- The front housing of a gramophone's soundbox. Datum: its back face, closed by a flat cover 46 mm across.
- Against the cover lie two rubber rings, 34 mm bore and 2 mm thick, with a 0.1 mm diaphragm, 38 mm across, between them. Squeezed, the stack is 3.5 mm high.
- A stylus bar, 4 x 4 mm in section, leaves sideways with its axis 7.2 mm from the datum. It rocks between two facing M3 x 8 cone-point screws, 19.75 mm from the centre.
- The cover has three 2.2 mm holes for M2 screws at 21 mm radius, at 60, 180 and 300 degrees from the bar; 4.5 mm of each screw enters the housing.
- Air in front of the diaphragm must be free to move.
- The housing's weight helps to press the needle down: 100 g at most.
- On show; 400 a year.

I turn and mill this from free-machining brass: it gives useful weight, about 70 g, takes fine threads and polishes well.

The body is 46 mm across and 11.5 mm deep. A 38.4 mm counterbore, 3.5 mm deep, sets the rings' squeeze once the cover is tight. Beyond it a 33 mm chamber leaves a ledge for the front ring and 1.5 mm over the bar. The front wall is 0.8 mm, pierced by a 5 mm eye and four curved slots that let the air move.

The bar leaves through a 6.5 mm hole, clear of its 5.7 mm diagonal. An M3 hole crosses that opening from both sides for the pivot screws. The three M2 threads are 5.5 mm deep, with 0.8 mm of metal towards the counterbore. Shallow grooves on face and rim are ornament.

CAD program (CadQuery, mm):

```python
"""Soundbox shell. Its back face, the datum, lies at z = 1.5; the front is up, and the bar leaves along +x."""

import math
import cadquery as cq

BREAK_FREE_TOP = 1.5
BOX_D = 46
BOX_H = 11.5
BOX_BACK = 1.5
VENT_R, VENT_W, VENT_ARC, VENTS, EYE_D, BEZEL_R, BEZEL_W, BEZEL_DEPTH, BEZEL_DROP = 11.5, 3, 50, 4, 5, 19, 1, 0.4, 2
BOX_FACE = 0.8
BOX_SCREW_R = 21
GASKET_BORE = 34
CORD = 2
GASKET = 1.7
FOIL = 0.1
CHAMBER_D = 33
BAR_WAY = 6.5
BAR_Z = 8.7
BAR_PIVOT = 19.75
PITCH = {1.6: 0.35, 2: 0.4, 3: 0.5, 4: 0.7, 5: 0.8, 6: 1}


def sin(angle):
    return math.sin(math.radians(angle))


def cos(angle):
    return math.cos(math.radians(angle))


def polar(radius, angle):
    return (radius * cos(angle), radius * sin(angle))


top = BOX_BACK + BOX_H
back = cq.Workplane("XY", origin=(0, 0, BOX_BACK))
face = cq.Workplane("XY", origin=(0, 0, top))

part = (
    back.circle(BOX_D / 2).extrude(BOX_H - BEZEL_DROP - BEZEL_W)
    .faces(">Z").workplane().circle(BOX_D / 2 - BEZEL_DEPTH).extrude(BEZEL_W)
    .faces(">Z").workplane().circle(BOX_D / 2).extrude(BEZEL_DROP)
    .faces(">Z").edges().fillet(BREAK_FREE_TOP)
)
part = part.cut(back.circle((GASKET_BORE + 2 * CORD + 0.4) / 2).extrude(2 * GASKET + FOIL))
part = part.cut(back.circle(CHAMBER_D / 2).extrude(BOX_H - BOX_FACE))

# Eye and arched vents through the face
part = part.cut(face.circle(EYE_D / 2).extrude(-BOX_FACE))
half = VENT_ARC / 2
inner, outer = VENT_R - VENT_W / 2, VENT_R + VENT_W / 2
tip_x = VENT_R * cos(half) - VENT_W / 2 * sin(half)
tip_y = VENT_R * sin(half) + VENT_W / 2 * cos(half)
vent = (
    face.moveTo(*polar(outer, -half))
    .threePointArc((outer, 0), polar(outer, half))
    .threePointArc((tip_x, tip_y), polar(inner, half))
    .threePointArc((inner, 0), polar(inner, -half))
    .threePointArc((tip_x, -tip_y), polar(outer, -half))
    .close()
    .extrude(-BOX_FACE)
)
for k in range(VENTS):
    part = part.cut(vent.rotate((0, 0, 0), (0, 0, 1), (180 + 360 * k) / VENTS))

# Bezel groove
part = part.cut(
    face.circle(BEZEL_R + BEZEL_W / 2).circle(BEZEL_R - BEZEL_W / 2).extrude(-BEZEL_DEPTH)
)

# Way and pivot of the bar
part = part.cut(cq.Workplane("YZ", origin=(BOX_D / 2, 0, BAR_Z)).circle(BAR_WAY / 2).extrude(-8))
part = part.cut(
    cq.Workplane("XZ", origin=(BAR_PIVOT, 0, BAR_Z)).circle(3 / 2).extrude(BOX_D / 2, both=True)
)

# Blind threads with their deeper core holes
screws = [polar(BOX_SCREW_R, 60 + 120 * k) for k in range(3)]
for d, depth in ((2, 5.5), (2 - PITCH[2], 5.5 + 3 * PITCH[2])):
    part = part.cut(back.pushPoints(screws).circle(d / 2).extrude(depth))

result = part
```
